Fixed cables leave the back of a 24-port patch panel and must be tied down there, one by one. Origin: panel middle, level with the front of its ears; x right, y back, z up; mm.

- Fixing: steel plate, back at y 5.9, flat to x ±219.9. Tapped M4 holes at x ±214.5, z -4.5 and 7.5; pan heads Ø8, driven straight from behind. Keep off the stake heads, Ø4.5, at x ±213, z -14 and 15.5.
- Ports: x ±13.5 to ±200.5, pitch 17. Behind each, one tie up to 4.8 wide.
- Jacks fill z -8.75 to 12 back to y 36 and are drawn out rearward.
- Room: x ±225, z ±22.2, back to y 80, also under load.
- Loads: 30 N down at the middle, or 100 N sideways, without lasting bend.
- 150 g at most; earthed through its fixing; dry rooms.
- 40,000 a year.

A folded sheet bar can span the panel and carry its own feet. Galvanised DX51D from a progressive die needs no coating, and its zinc feet earth it. At 1 mm it weighs about 125 g; 1.5 mm would exceed the limit.

The shelf's top is at z -11, under the jacks' way out. Lips 9.5 mm high make it a channel, and 30 N gives about 80 MPa at the slots nearest the middle. The lips end at z -20.5, leaving 1.7 mm for sag.

Each arm is an angle. The upright cheek, 24 mm high near the foot, takes the weight. The level leg takes the sideways pull, at about 50 MPa where it widens into the shelf.

Behind each port, two slots of 3 x 5.5 mm leave a 4 mm bridge for the tie.

The feet lie flat on the plate, between the stake heads. Their screw slots, 5.3 x 4.3 mm, take up errors in the bar's length.

The model, in CadQuery:

```python
"""Cable bar."""

import math

import cadquery as cq

PORTS, PITCH, BANK_X = 12, 17, 107  # two banks, each about its own middle
LATCH_DEPTH = 8.2
PORT_X = [(i - (PORTS - 1) / 2) * PITCH for i in range(PORTS)]
BANKS = (-BANK_X, BANK_X)
FACE_T = 3.8
WEB_Y = LATCH_DEPTH - FACE_T
SHEET = 1.5
SCREW_HOLE = 4.3
BAR_SCREW_X = 214.5
BAR_SCREW_Z = (-4.5, 7.5)
SEAT_Y = WEB_Y + SHEET  # the web's back
BAR_T, BAR_R, BAR_RELIEF, ARM_R = 1, 1, 1.5, 3
SHELF_Y, SHELF_W, SHELF_Z, LIP_H = 65, 16, -11, 9.5
LIP_X = {-1: 191, 1: 214.5}  # where the front and the rear lip end
LEG_X, LEG_Y, GUSSET_Y = 210, 8.5, 42  # an arm's level leg takes a pull to the side
ARM_X, CHEEK_Y, CHEEK_TAIL = 221.5, (14, 55), 7  # its upright cheek takes the cables' weight
FOOT_Z, FOOT_SLOT = (-9.5, 12), 5.3
TIE_L, TIE_W, BRIDGE_W = 5.5, 3, 4  # slots for ties to 4.8 wide
BAR_BEND = BAR_T + BAR_R
NECK = {side: SHELF_Y + side * (SHELF_W / 2 - BAR_BEND - BAR_T / 2) for side in LIP_X}  # the shelf's edges past its lips
TIE_X = [bank + x + side * (BRIDGE_W + TIE_W) / 2 for bank in BANKS for x in PORT_X for side in (-1, 1)]


def across(y):
    """A workplane parallel to the front, at depth y. It extrudes toward the front."""
    return cq.Workplane("XZ", origin=(0, y, 0))


def rounded(corners):
    """A face from corners (x, y, radius)."""
    outline = cq.Sketch().polygon([corner[:2] for corner in corners + corners[:1]])
    for x, y, radius in corners:
        if radius:
            nearest = cq.selectors.NearestToPointSelector((x, y, 0))
            outline = outline.reset().vertices(nearest).fillet(radius)
    return outline.reset()


def sheet_section(corner, end_x, end_y):
    """The section of a sheet with one square bend, from its outer corner and the ends of its two legs."""
    x, y = corner
    inner_x = x + math.copysign(BAR_T, end_x - x)
    inner_y = y + math.copysign(BAR_T, end_y - y)
    return rounded([(x, y, BAR_BEND), (end_x, y, 0), (end_x, inner_y, 0),
                    (inner_x, inner_y, BAR_R), (inner_x, end_y, 0), (x, end_y, 0)])


def shelf_half(side):
    """The front (-1) or rear (1) half of the shelf's right half, with its lip."""
    section = sheet_section((SHELF_Y + side * SHELF_W / 2, SHELF_Z), SHELF_Y, SHELF_Z - LIP_H)
    return (
        cq.Workplane("YZ")
        .placeSketch(section)
        .extrude(LIP_X[side])
        .edges("|Y and >X and <Z")
        .fillet(BAR_T)
    )


root_x, root_z = ARM_X - BAR_BEND, SHELF_Z + BAR_R  # where the cheek's bend begins and ends
tail = SHELF_Z + CHEEK_TAIL

# The foot lies flat on the web, under two screws
foot = (
    cq.Workplane("XY", origin=(0, 0, FOOT_Z[0]))
    .placeSketch(sheet_section((ARM_X, SEAT_Y), LEG_X, LEG_Y))
    .extrude(FOOT_Z[1] - FOOT_Z[0])
    .edges("|Y and <X")
    .fillet(BAR_BEND)
)
foot = foot.cut(
    across(SEAT_Y + BAR_T)
    .pushPoints([(BAR_SCREW_X, z) for z in BAR_SCREW_Z])
    .slot2D(FOOT_SLOT, SCREW_HOLE)
    .extrude(BAR_T)
)

# The right half of the shelf, with its two stiffening lips
shelf = shelf_half(-1).union(shelf_half(1))

# The arm is an angle: a level leg, whose outer edge turns up into the cheek
leg = (
    cq.Workplane("XY", origin=(0, 0, SHELF_Z))
    .placeSketch(rounded([
        (LIP_X[-1], NECK[1], 0), (LIP_X[-1], NECK[-1], 0), (LIP_X[-1] + BAR_RELIEF, NECK[-1], BAR_T),
        (LEG_X, GUSSET_Y, ARM_R), (LEG_X, LEG_Y, BAR_T), (root_x, LEG_Y, 0), (root_x, NECK[1], 0),
    ]))
    .extrude(-BAR_T)
)
bend = (
    across(NECK[1])
    .placeSketch(sheet_section((ARM_X, SHELF_Z - BAR_T), root_x - BAR_T, FOOT_Z[0]))
    .extrude(NECK[1] - LEG_Y)
)
cheek = (
    cq.Workplane("YZ", origin=(ARM_X, 0, 0))
    .placeSketch(rounded([
        (LEG_Y, root_z, 0), (NECK[1], root_z, 0), (NECK[1], tail, ARM_R),
        (CHEEK_Y[1], tail, ARM_R), (CHEEK_Y[0], FOOT_Z[1], ARM_R), (LEG_Y, FOOT_Z[1], 0),
    ]))
    .extrude(-BAR_T)
)
bar = shelf.union(leg).union(bend).union(cheek).union(foot).mirror("YZ", union=True)

# Behind each port, two slots leave a bridge for a cable tie
tie_slots = (
    cq.Workplane("XY", origin=(0, 0, SHELF_Z))
    .pushPoints([(x, SHELF_Y) for x in TIE_X])
    .rect(TIE_W, TIE_L)
    .extrude(-BAR_T)
    .edges("|Z")
    .fillet(BAR_T / 2)
)

result = bar.cut(tie_slots)
```
